This part closes a robot column of 370 x 340 mm and carries its lift drive. From the column's middle (x right, y forward), the drive's axis is at (42, 125): a 180 mm square motor above and a gearbox below, both with 114.3 mm pilots, joined by four M12 screws on a 200 mm circle; the gearbox also has four M8 on 150 mm. The column offers M10 threads at x = ±170, y = -120, 0 and 120, and 10 mm dowels at (±170, 60). Two guide rods end below with M10 threads at (-34, -102) and (-118, 12). A rope wheel on top, 110 mm long in its footprint, presses with 3.3 kN at (-76, 35), through two steel stands that are welded to this part; its 5 mm rope passes at y = 85 and -15. Two PG11 cable glands and a front hood with M6 screws at x = ±78 also fit here. Sixty a year.

One flat plate can locate everything, so I laser-cut 20 mm S235 and mill the pilot and screw seats in one set-up. Motor and gearbox then share one 114.3 mm bore and stay in line.

The motor reaches 215 mm forward and the column only 170, so the outline has a nose 292 mm wide that ends at 226 mm. The hood screws into its front edge.

The rope wheel sets the thickness. Over a span of 340 mm, 3.3 kN at x = -76 gives about 224 N m. A strip 110 mm long, less the 16 mm rope holes at its ends, sees about 40 MPa.

The gearbox's M8 heads are sunk, because the motor's flange covers them; the M10 heads are sunk too. The dowel holes are 10.2 mm, free on the pins. The edges have 1 mm chamfers for the fitters' hands.

The model, in CadQuery:

```python
"""Cap."""

import math
import cadquery as cq


def ring_of(d, count, start=0.0, at=(0, 0)):
    """Points on a bolt circle."""
    turns = [math.radians(start + 360 * k / count) for k in range(count)]
    return [(at[0] + d / 2 * math.cos(t), at[1] + d / 2 * math.sin(t)) for t in turns]


def shifted(points, a, b):
    return [(p + a, q + b) for p, q in points]


PG11 = 18.6
PITCH = {4: 0.7, 5: 0.8, 6: 1, 8: 1.25, 10: 1.5, 12: 1.75, 16: 2, 20: 2.5}
TAP_DRILL = {4: 3.3, 5: 4.2, 6: 5, 8: 6.8, 10: 8.5, 12: 10.2, 16: 14, 20: 17.5}
CLEAR = {4: 4.5, 5: 5.5, 6: 6.6, 8: 9, 10: 11, 12: 13.5, 16: 17.5, 20: 22}
SINK, SINK_DEEP = {5: 10, 6: 11, 8: 15, 10: 18, 12: 20}, {5: 5.4, 6: 6.5, 8: 9.5, 10: 10, 12: 12.5}
DOWEL_HOLE = 10.2
EDGE = 1
SERVO_PILOT, SERVO_CIRCLE = 114.3, 200
GEARBOX_SCREWS = ring_of(150, 4)
COLUMN_W = 370
COLUMN_D = 340
WALL_T = 5
WALL_R = 6
INSIDE_X = COLUMN_W / 2 - WALL_T
LEDGE_T = 20
CAP_T, NOSE_X, NOSE_Y = 20, 146, 226
CAP_SCREWS = [(s * (INSIDE_X - LEDGE_T / 2), y) for s in (-1, 1) for y in (-120, 0, 120)]
CAP_CABLES, CAP_DOWELS = [(42, -45), (75, -45)], [(s * (INSIDE_X - LEDGE_T / 2), 60) for s in (-1, 1)]
SCREW_AT = (42, 125)
HOOD_SCREWS = [(x, CAP_T / 2 - 3) for x in (-78, 78)]
SHEAVE_X = -76
SHEAVE_Y = 35
SHEAVE_D = 100
ROPE_HOLE = 16
ROPE_AT, ROPE_BACK = ((SHEAVE_X, SHEAVE_Y + s * SHEAVE_D / 2) for s in (1, -1))
WEIGHT_AT = (SHEAVE_X, -45)
GUIDES = [(42, -57), (-42, 57)]
GUIDE_RODS = shifted(GUIDES, *WEIGHT_AT)


def tap(points, d, depth):
    """A blind thread, with its tap hole three pitches deeper."""
    front = cq.Workplane("XZ", origin=(0, NOSE_Y, 0)).pushPoints(points)
    thread = front.circle(d / 2).extrude(depth)
    tap_hole = front.circle(TAP_DRILL[d] / 2).extrude(depth + math.ceil(3 * PITCH[d]), combine=False)
    return thread.union(tap_hole)


def make_cap():
    nose = (
        cq.Workplane("XY")
        .box(2 * NOSE_X, NOSE_Y, CAP_T, centered=(True, False, False))
        .edges("|Z")
        .fillet(4)
    )
    plate = (
        cq.Workplane("XY")
        .box(COLUMN_W, COLUMN_D, CAP_T, centered=(True, True, False))
        .edges("|Z")
        .fillet(WALL_R + WALL_T)
        .union(nose)
        .faces("<Z or >Z")
        .edges()
        .chamfer(EDGE)
    )
    cap = (
        plate.faces(">Z")
        .workplane(origin=(0, 0, CAP_T))
        .pushPoints([ROPE_AT, ROPE_BACK])
        .hole(ROPE_HOLE)
        .pushPoints([SCREW_AT])
        .hole(SERVO_PILOT)
        .pushPoints(ring_of(SERVO_CIRCLE, 4, 45, SCREW_AT))
        .hole(CLEAR[12])
        .pushPoints(CAP_SCREWS + GUIDE_RODS)
        .cboreHole(CLEAR[10], SINK[10], SINK_DEEP[10])
        .pushPoints(shifted(GEARBOX_SCREWS, *SCREW_AT))
        .cboreHole(CLEAR[8], SINK[8], SINK_DEEP[8])
        .pushPoints(CAP_DOWELS)
        .hole(DOWEL_HOLE)
        .pushPoints(CAP_CABLES)
        .hole(PG11)
    )
    return cap.cut(tap(HOOD_SCREWS, 6, 10))


result = make_cap()
```
